Cover for the electronics bay in the right side of a hand-thrown aircraft. The thrower's fingers press on it, taken as 50 N. It opens without tools, perhaps with cold hands.

x runs aft from the nose, y right from the centre, z up from the ground.

- Opening: x 322 to 500, z 26 to 77, corner radius 6. The body's face is at y 35 and its wall is 1 thick.
- A rim behind the wall leaves a ledge 3 wide all round. At the front it has a pocket 17 wide about z 51.5, reaching x 317.
- At the rear a turning tab, pivoted at x 508, z 51.5, laps over the cover from outside.
- A radio stands behind it: fins at x 396 to 432, z 41 to 62, tips at y 28.1. It sheds 4 W into air that comes from the front and must leave here.

Outdoors, sun and light rain. 400 a year.

The cover follows the body's skin and carries a hook, a grip and an air outlet. Sintered PA12 makes all of them in one piece, undercuts included, and paint matches the body.

The skin is about 1 mm thick, to lie flush, with a 0.4 gap round it. Alone it would give under the fingers, so cross ribs 1.5 thick stand every 18 mm, 5 deep with the skin. If three share 50 N over 45 mm, each sees 94 N mm / 6.25 mm³ = 15 MPa, and about twice that under the air outlet, where the ribs are only 3.5 deep. They end at y 30, clear of the radio by 1.9.

A tongue 16 wide hooks 4 mm under the front edge, so one tab at the rear is enough. Beside the tab is a finger cup 8 deep, with a 5 mm lip at its rear to pull on.

Over the radio a hood rises 6 mm and opens aft, so air is drawn out and rain does not blow in. The ribs run on beneath it as a grille.

The part in CadQuery (millimetres):

```python
"""Bay hatch. The nose's cooling air leaves through the radio's fins and this hood; the ribs stay as its grille."""

import cadquery as cq

GLUE = 0.05
PLAY = 0.3  # of a seat that is printed or laser-cut, on its diameter or width
WALL = 1.2  # printed ducts, hoods and covers
POD_HALF = 35
POD_WALL = 1.0
BAY_HATCH = (322, 500, 26, 77)
HATCH_R = 6
HATCH_GAP = 0.4
LEDGE = 3
HATCH_RIB_PITCH, HATCH_RIB_H = 18, 5  # cross ribs bear the thrower's grip
TONGUE_L = 4
TONGUE_W = 16
GRIP_BACK, GRIP_L, GRIP_W, GRIP_DEPTH, GRIP_LIP = 9, 21, 18, 8, 5  # finger cup at each hatch's tab end
RADIO_HOOD = (430, 402, 40, 63, 6)  # air outlet in the bay hatch: mouth, tail, bottom, top, height


def block(x0, x1, y0, y1, z0, z1):
    return cq.Workplane("XY", origin=(x0, y0, z0)).box(x1 - x0, y1 - y0, z1 - z0, centered=False)


def patch(y, x0, x1, z0, z1, r, depth):
    """A rounded rectangle in x and z, from y inwards to depth."""
    return (
        cq.Workplane("XZ", origin=((x0 + x1) / 2, y, (z0 + z1) / 2))
        .rect(x1 - x0, z1 - z0)
        .extrude(depth)
        .edges("|Y")
        .fillet(r)
    )


def hood(mouth, tail, z0, z1, y_mouth, y_tail, y_foot, inset=0.0):
    """A wedge over an air opening in a right side, high at its mouth; or the way through it, at inset."""
    return (
        cq.Workplane("XY", origin=(0, 0, z0 + inset))
        .polyline([(mouth, y_foot), (mouth, y_mouth - inset), (tail, y_tail - inset), (tail, y_foot)])
        .close()
        .extrude(z1 - z0 - 2 * inset)
    )


def hatch_cover(hatch):
    x0, x1, z0, z1 = hatch
    mid, face = (z0 + z1) / 2, POD_HALF - POD_WALL - PLAY
    # the pod's side is flat over the whole hatch
    cover = patch(POD_HALF, x0 + HATCH_GAP, x1 - HATCH_GAP, z0 + HATCH_GAP, z1 - HATCH_GAP,
                  HATCH_R - HATCH_GAP, POD_WALL + GLUE)
    for x in range(x0 + 14, x1 - LEDGE - 8, HATCH_RIB_PITCH):
        cover = cover.union(block(x - 0.75, x + 0.75, POD_HALF - HATCH_RIB_H, POD_HALF - POD_WALL / 2,
                                  z0 + LEDGE + 1, z1 - LEDGE - 1))
    # the tongue hooks under the front edge of the opening
    cover = cover.union(block(x0 + 1, x0 + 6, face - 1.2, POD_HALF - 0.5, mid - TONGUE_W / 2, mid + TONGUE_W / 2))
    cover = cover.union(block(x0 - TONGUE_L, x0 + 2, face - 1.2, face, mid - TONGUE_W / 2, mid + TONGUE_W / 2))
    # stiffening rib
    cover = cover.union(block(x0 + 5, x1 - GRIP_BACK, POD_HALF - 3.5, POD_HALF - 0.5, mid - 0.6, mid + 0.6))
    # finger cup: a fingertip hooks under the lip at its rear and swings the hatch out
    front, rear, low, high = x1 - GRIP_BACK - GRIP_L, x1 - GRIP_BACK, mid - GRIP_W / 2, mid + GRIP_W / 2
    return (
        cover
        .union(patch(POD_HALF - 0.5, front - 1, rear + 1, low - 1, high + 1, 4, GRIP_DEPTH + 0.5))
        .cut(patch(POD_HALF - 1.5, front, rear, low, high, 3, GRIP_DEPTH - 1.5))
        .cut(patch(POD_HALF + 1, front, rear - GRIP_LIP, low, high, 3, 3))
    )


*place, high = RADIO_HOOD
plain = hatch_cover(BAY_HATCH)
outside = hood(*place, POD_HALF + high, POD_HALF, POD_HALF - 0.5)
way = hood(*place, POD_HALF + high, POD_HALF, POD_HALF - 1.5, WALL)

result = plain.union(outside).cut(way)
```
